- Lower hull of a 28 g folding quadcopter; 200,000 a year.
- Datum: centre, floor z 0, nose −y, mm.
- Upper shell: seam z 16.5, 29.2 x 31.2. Its four posts, tips 3.2, end at z 12; 1.4 x 5 screws from below.
- Arms: pivots x, y ±16.7; drums 9.8, z 11.2–19.2, bore 8 below z 12.6; swing 115° anticlockwise from the diagonals. Drum stop faces 197° and 343° from the arm, z 12.6–14.7.
- Load: 10 N, 15.3 from a pivot.
- Cell 20 x 27 x 7, top z 11.1; two 1.1 leads leave the tail at x −5.
- Door: rim z 3.7; hooks 2.4 wide at y ±8, z 5.2–6.4, slide 1.5.
- Flight board: underside z 13.5, holes 1.3 at (±12, −7.2); tail socket 6 x 3.3 at x −5; switch at +x, y 3.9.
- Camera 7.2 square, lens 6.4, axis z 16.5.
- Motor leads drop on the diagonals, 15–18 out.
- Boards need air.

This piece has to be a battery box, a board tray and four bearings at once, so I mould it in ABS with walls near 1 mm. It parts at the underside of the pivot lobes. The upper half forms the board room, the lower half the bay, and a slide on each side the ways for the door's hooks.

A closed roof, 0.9 mm thick, separates cell and boards. Each lobe carries a 7.8 mm journal, 0.1 mm clear of the drum all round, with a socket for the post.

On the journal stands a stop block from 98° to 197°. The drum is open over 214°, which leaves the 115° of swing. The push gives 153 N·mm, or 50 N at 3.1 mm radius, about 21 MPa on the face.

Ribs with two pins locate the flight board, and forks on the diagonals guide the leads and carry the board's corners. Slots in the sides let air through.

The part in CadQuery (millimetres):

```python
"""Lower body."""

import math
import cadquery as cq

PIVOT = 16.7  # x and y of the fold pivots
PIVOT_R = PIVOT * math.sqrt(2)
FIRST_CORNER = 225  # front left, as seen from in front; the others follow anticlockwise, as seen from above
FOLD = 115  # all four arms swing anticlockwise, one to each side of the body
DRAFT = 0.6
SLOPE = math.tan(math.radians(DRAFT))
WALL = 1
PLAY = 0.1  # on each side of a moulded fit
BODY_W, BODY_L, BODY_CORNER = 29.3, 31.3, 1
BELLY_W, BELLY_CORNER = 22.8, 0.9
BELLY_Z = 3.7
LOBE_Z = 10
FLOOR_Z = 11.1
SEAM_Z = 16.5
DIP_W, DIP_H = 12, 0.25  # the door's seam dips in the middle of the front
LOBE_D, SCALLOP_D = 10, 10.1
WEB_Y = 7.6  # a web runs from each lobe to the body's side, and meets it here
LOBE_ROOT_R = 3  # on its other side each lobe runs into nose or tail with this radius
PAD_D, PAD_Z = 7.8, 12.4  # journal for the drum's lower end
BLOCK_BORE, BLOCK_Z = 4.2, 14.4  # stop block on the journal
BAY_W, ROOF_Z = 20.8, 12  # the cell's bay, and the top of its closed roof
END_RIB_X, END_RIB_Y = 8.2, 13.2  # two ribs end the bay at the cell's board
SOCKET_Z, SCREW_Z = 12, 11.2  # seats of the post and of the screw's head
CLEAR_D = 1.6
COUNTERBORE_D = 3.1
RIB_T, RIB_X, RIB_Y, PIN_X, PIN_D = 1.3, 11.3, 7.2, 12, 1.1  # ribs and pins under the flight board
STUD_D = 1.4  # stud that backs the flight board where a second board plugs onto it
FORK_LEDGE_R, FORK_R, FORK_END_R, FORK_GAP, FORK_T, FORK_Z = 14.3, 15.35, 17.8, 1.25, 1.1, 19.2  # forks on the diagonals keep the motor leads in line and carry the board's corners
CRADLE_Z = 15.8  # two cheeks hold the camera while the canopy comes down
VENTS, VENT_W, VENT_H, VENT_PITCH = 5, 1.4, 2.2, 2.6  # slots in the sides for air, static pressure and the lamps
HOOK_Y, HOOK_W, HOOK_REACH, HOOK_Z, HOOK_TOP, DOOR_TRAVEL = 8, 2.4, 1.3, 5.2, 6.4, 1.5  # the door hangs on four hooks in the side walls and slides off toward the tail
LEAD_SLIT_W, LEAD_SLIT_Z = 1.05, 8.7  # a slit in the tail grips the cell's two leads
MARK_D, MARK_H = 1, 0.15  # a pip under each of the two lobes whose arms carry clockwise propellers
DOOR_W, DOOR_L = BELLY_W - 2 * SLOPE * (LOBE_Z - BELLY_Z), BODY_L - 2 * SLOPE * (LOBE_Z - BELLY_Z)
SEAM_W, SEAM_L = BODY_W - 2 * SLOPE * (SEAM_Z - FLOOR_Z), BODY_L - 2 * SLOPE * (SEAM_Z - FLOOR_Z)
HOOKS = (-HOOK_Y - HOOK_W / 2, HOOK_Y - HOOK_W / 2)  # their front faces
BAY_L = SEAM_L - 2 * WALL - 2 * SLOPE * (SEAM_Z - FLOOR_Z)
POST_D = 3.8
POST_TIP_D = 3.2
STOP_SPAN = 73
DETENT_AT = 270
LENS_D = 6.4
CAMERA_W, CAMERA_FRONT, CAMERA_BACK = 7.2, -14.5, -11.3
BOARD_T = 0.8
FLIGHT_W = 26.8
FLIGHT_REAR = 14.4
FLIGHT_Z = 13.5
FLIGHT_TOP = FLIGHT_Z + BOARD_T
LINK_Y = 5.6
BT_W = 6
BT_H = 3.3
BATTERY_X = -5
SWITCH = (6.7, 2.6, 1.4)
SWITCH_Y = 1.5 * VENT_PITCH
CELL_T = 7
CELL_Z = FLOOR_Z - CELL_T


def level(z):
    return cq.Workplane("XY", origin=(0, 0, z))


def diagonals():
    return [cq.Location((0, 0, 0), (0, 0, 1), FIRST_CORNER + 90 * k) for k in range(4)]


def pivots():
    """The four fold pivots, each with +x along its open arm."""
    return [turn * cq.Location((PIVOT_R, 0, 0)) for turn in diagonals()]


def polar(r, angle):
    return r * math.cos(math.radians(angle)), r * math.sin(math.radians(angle))


def both_sides(points):
    """A profile from its right half."""
    return [*points, *((-u, v) for u, v in reversed(points))]


def shell_plan(z):
    """The body's outline at that height: a rectangle, scalloped round the four drums, with the ends of nose and tail rounded."""
    lean = SLOPE * (z - FLOOR_Z)
    return (
        cq.Sketch()
        .rect(BODY_W - 2 * lean, BODY_L - 2 * lean)
        .push([(x, y) for x in (-PIVOT, PIVOT) for y in (-PIVOT, PIVOT)])
        .circle(SCALLOP_D / 2 + lean, mode="s")
        .reset()
        .vertices("<Y or >Y")
        .fillet(BODY_CORNER)
    )


def battery_notch():
    """Way for the battery socket through the tail of both shells."""
    return (
        cq.Workplane("XZ", origin=(BATTERY_X, FLIGHT_REAR - 0.5, 0))
        .polyline(both_sides([(BT_W / 2 + PLAY, FLIGHT_TOP - PLAY), (BT_W / 2 + 2 * PLAY, SEAM_Z), (BT_W / 2 + PLAY, FLIGHT_TOP + BT_H + PLAY / 2)]))
        .close()
        .extrude(-2)
    )


def board_room():
    """Inside of the lower body over its floor, whose middle rises to roof the cell in."""
    height = SEAM_Z - FLOOR_Z
    top = SCALLOP_D / 2 + SLOPE * height + WALL
    drums = level(FLOOR_Z).pushPoints(pivots()).circle(top + SLOPE * height).extrude(height, taper=DRAFT)
    roof = level(FLOOR_Z).box(BELLY_W, BODY_L, ROOF_Z - FLOOR_Z, centered=(True, True, False))
    return (
        level(SEAM_Z)
        .rect(SEAM_W - 2 * WALL, SEAM_L - 2 * WALL)
        .extrude(-height, taper=DRAFT)
        .cut(drums)
        .cut(roof)
    )


def cell_bay():
    """Open at the bottom, where the door shuts it."""
    return (
        level(BELLY_Z)
        .rect(BAY_W, BAY_L + 2 * SLOPE * (FLOOR_Z - BELLY_Z))
        .extrude(FLOOR_Z - BELLY_Z, taper=DRAFT)
    )


def lobe_pad():
    """Journal for the drum, with a socket for the post and a block whose two ends stop the arm."""
    start, end = DETENT_AT + STOP_SPAN + FOLD - 360, DETENT_AT - STOP_SPAN
    middle = (start + end) / 2
    inner, outer = BLOCK_BORE / 2, PAD_D / 2 - 0.02
    block = (
        level(FLOOR_Z)
        .moveTo(*polar(inner, start))
        .lineTo(*polar(outer, start))
        .threePointArc(polar(outer, middle), polar(outer, end))
        .lineTo(*polar(inner, end))
        .threePointArc(polar(inner, middle), polar(inner, start))
        .close()
        .extrude(BLOCK_Z - FLOOR_Z, taper=DRAFT)
        .faces(">Z")
        .edges()
        .chamfer(0.3)
    )
    journal = (
        cq.Workplane("XZ")
        .polyline([(0, FLOOR_Z), (PAD_D / 2, FLOOR_Z), (PAD_D / 2 - SLOPE * (PAD_Z - FLOOR_Z), PAD_Z - 0.3), (PAD_D / 2 - 0.3, PAD_Z), (0, PAD_Z)])
        .close()
        .revolve(360, (0, 0, 0), (0, 1, 0))
    )
    socket = cq.Solid.makeCone(POST_TIP_D / 2 + PLAY / 2, POST_D / 2, PAD_Z - SOCKET_Z, cq.Vector(0, 0, SOCKET_Z))
    return journal.union(block).cut(socket)


def lead_fork():
    """Two cheeks along +x, each with a ledge for the flight board."""

    def cheeks(start, end, top, taper):
        return (
            level(FLOOR_Z)
            .center((start + end) / 2, 0)
            .rarray(1, FORK_GAP + FORK_T, 1, 2)
            .rect(end - start, FORK_T)
            .extrude(top - FLOOR_Z, taper=taper)
        )

    return (
        cheeks(FORK_LEDGE_R, FORK_R + 0.5, FLIGHT_Z, 3 * DRAFT)
        .union(cheeks(FORK_R, FORK_END_R, FORK_Z, DRAFT))
        .faces(">Z")
        .edges("|X")
        .filter(lambda e: abs(e.Center().y) < FORK_GAP)
        .chamfer(0.3)
    )


def lead_slit():
    return (
        cq.Workplane("XZ", origin=(BATTERY_X, BAY_L / 2 - 0.5, 0))
        .polyline(both_sides([(LEAD_SLIT_W, BELLY_Z), (LEAD_SLIT_W / 2 + 0.05, BELLY_Z + 1), (LEAD_SLIT_W / 2, LEAD_SLIT_Z)]))
        .close()
        .extrude(-2)
    )


def hook_slots():
    """Ways for the door's hooks through both side walls: up, then toward the nose over a finger."""
    slots = cq.Workplane("YZ")
    for y in HOOKS:
        tip, back = y - HOOK_REACH - PLAY, y + HOOK_W + DOOR_TRAVEL + PLAY
        slots = slots.polyline(
            [(y - PLAY / 2, BELLY_Z), (back + 0.3, BELLY_Z), (back, BELLY_Z + 0.3), (back, HOOK_TOP + PLAY), (tip, HOOK_TOP + PLAY), (tip, HOOK_Z - PLAY / 2),
             (y - PLAY / 2, HOOK_Z - PLAY / 2)]
        ).close()
    return slots.extrude(BELLY_W / 2 + 0.5, both=True)


def seam_dip():
    """The shallow bow of the front wall's lower edge."""
    return (
        cq.Workplane("XZ", origin=(0, -DOOR_L / 2, 0))
        .moveTo(-DIP_W / 2, BELLY_Z)
        .threePointArc((0, BELLY_Z - DIP_H), (DIP_W / 2, BELLY_Z))
        .close()
        .extrude(-0.95 * WALL)
    )


def lobe_floor():
    """The floor, with a lobe under each drum."""
    thick = FLOOR_Z - LOBE_Z
    x, y = polar(LOBE_D / 2, -45)
    web = (  # tangent to the lobe
        level(LOBE_Z)
        .polyline([(BODY_W / 2, WEB_Y), (PIVOT + x - 0.05, PIVOT + y), (PIVOT, PIVOT), (BODY_W / 2, PIVOT)])
        .close()
        .extrude(thick)
        .mirror("YZ", union=True)
        .mirror("XZ", union=True)
    )
    return (
        level(LOBE_Z)
        .rect(BODY_W, BODY_L)
        .extrude(thick)
        .union(level(LOBE_Z).pushPoints(pivots()).circle(LOBE_D / 2).extrude(thick))
        .union(web)
        .edges("|Z")
        .filter(lambda e: abs(abs(e.Center().y) - BODY_L / 2) < 0.01 and abs(e.Center().x) < PIVOT)
        .fillet(LOBE_ROOT_R)
    )


def make_lower_body():
    pad, fork = lobe_pad().val(), lead_fork().val()

    shell = cq.Workplane("XY").placeSketch(
        *(shell_plan(z).moved(cq.Location((0, 0, z))) for z in (FLOOR_Z, SEAM_Z))
    ).loft(ruled=True)
    belly = cq.Workplane("XY").placeSketch(
        *(
            cq.Sketch().rect(width, length).vertices().fillet(BELLY_CORNER).moved(cq.Location((0, 0, z)))
            for width, length, z in ((BELLY_W, BODY_L, LOBE_Z), (DOOR_W, DOOR_L, BELLY_Z))
        )
    ).loft(ruled=True)
    body = shell.union(lobe_floor()).union(belly).union(seam_dip()).cut(board_room()).cut(cell_bay())

    body = body.union(cq.Workplane("XY").pushPoints(pivots()).eachpoint(lambda loc: pad.moved(loc)))
    body = body.union(cq.Workplane("XY").pushPoints(diagonals()).eachpoint(lambda loc: fork.moved(loc)))
    body = body.cut(level(LOBE_Z).pushPoints(pivots()).circle(COUNTERBORE_D / 2).extrude(SCREW_Z - LOBE_Z))
    body = body.cut(level(LOBE_Z).pushPoints(pivots()).circle(CLEAR_D / 2).extrude(PAD_Z - LOBE_Z))

    pip = cq.Solid.makeCone(MARK_D / 2 - MARK_H, MARK_D / 2, MARK_H)
    body = body.union(
        level(LOBE_Z - MARK_H)
        .pushPoints([place * cq.Location((LOBE_D / 3, 0, 0)) for place in pivots()[0::2]])
        .eachpoint(lambda loc: pip.moved(loc), True)
    )

    # under the flight board: two ribs with pins, and a stud where a second board plugs on
    ribs = (
        level(FLOOR_Z)
        .center(0, -RIB_Y)
        .rarray(RIB_X + SEAM_W / 2 - WALL / 2, 1, 2, 1)
        .rect(SEAM_W / 2 - WALL / 2 - RIB_X, RIB_T)
        .extrude(FLIGHT_Z - FLOOR_Z, taper=DRAFT)
    )
    stud = level(FLOOR_Z).center(0, LINK_Y).circle(STUD_D / 2).extrude(FLIGHT_Z - FLOOR_Z, taper=DRAFT)
    pin = cq.Solid.makeCone(PIN_D / 2, PIN_D / 2 - 0.05, BOARD_T - PLAY)
    pins = (
        level(FLIGHT_Z)
        .pushPoints([(PIN_X, -RIB_Y), (-PIN_X, -RIB_Y)])
        .eachpoint(lambda loc: pin.moved(loc), True)
    )
    body = body.union(ribs).union(stud).union(pins)

    # the camera's cradle: a rib behind it, and a cheek each side
    camera_rib = (
        level(ROOF_Z)
        .center(0, CAMERA_BACK + PLAY + 0.9 / 2)
        .rect(CAMERA_W - 2, 0.9)
        .extrude(FLIGHT_Z - ROOF_Z)
    )
    cheek_l = SEAM_L / 2 - WALL / 2 + CAMERA_BACK
    cheeks = (
        level(ROOF_Z)
        .center(0, CAMERA_BACK - cheek_l / 2)
        .rarray(CAMERA_W + 2 * PLAY + WALL, 1, 2, 1)
        .rect(WALL, cheek_l)
        .extrude(CRADLE_Z - ROOF_Z, taper=DRAFT)
        .faces(">Z")
        .edges("|Y")
        .filter(lambda e: abs(e.Center().x) < CAMERA_W / 2 + WALL / 2)
        .chamfer(0.4)
    )
    body = body.union(camera_rib).union(cheeks)

    # end ribs, with a lead-in
    sections = []
    for z, y, thick in ((FLOOR_Z, END_RIB_Y, WALL), (CELL_Z + 1.5, END_RIB_Y + 0.1, 0.88), (CELL_Z + 0.3, END_RIB_Y + 0.9, 0.85)):
        length = BAY_L / 2 + WALL / 2 - y
        sections.append(cq.Sketch().rect(thick, length).moved(cq.Location((END_RIB_X, y + length / 2, z))))
    rib = cq.Workplane("XY").placeSketch(*sections).loft(ruled=True)
    body = body.union(rib).union(rib.mirror("YZ"))

    lens = cq.Workplane("XZ", origin=(0, CAMERA_FRONT + 0.5, SEAM_Z)).circle(LENS_D / 2 + PLAY).extrude(2)
    vents = (
        cq.Workplane("YZ", origin=(0, 0, SEAM_Z))
        .rarray(VENT_PITCH, 1, VENTS, 1)
        .slot2D(2 * VENT_H, VENT_W, 90)
        .extrude(BODY_W, both=True)
    )
    switch_slot = (  # the switch's slot takes the place of two vents
        cq.Workplane("YZ", origin=(FLIGHT_W / 2, SWITCH_Y, 0))
        .polyline(both_sides([((VENT_PITCH + VENT_W) / 2 + 0.02, FLIGHT_Z - SWITCH[2]), ((VENT_PITCH + VENT_W) / 2 + 0.08, SEAM_Z)]))
        .close()
        .extrude(2)
    )
    for way in (lens, vents, switch_slot, lead_slit(), hook_slots(), battery_notch()):
        body = body.cut(way)
    return body


result = make_lower_body()
```
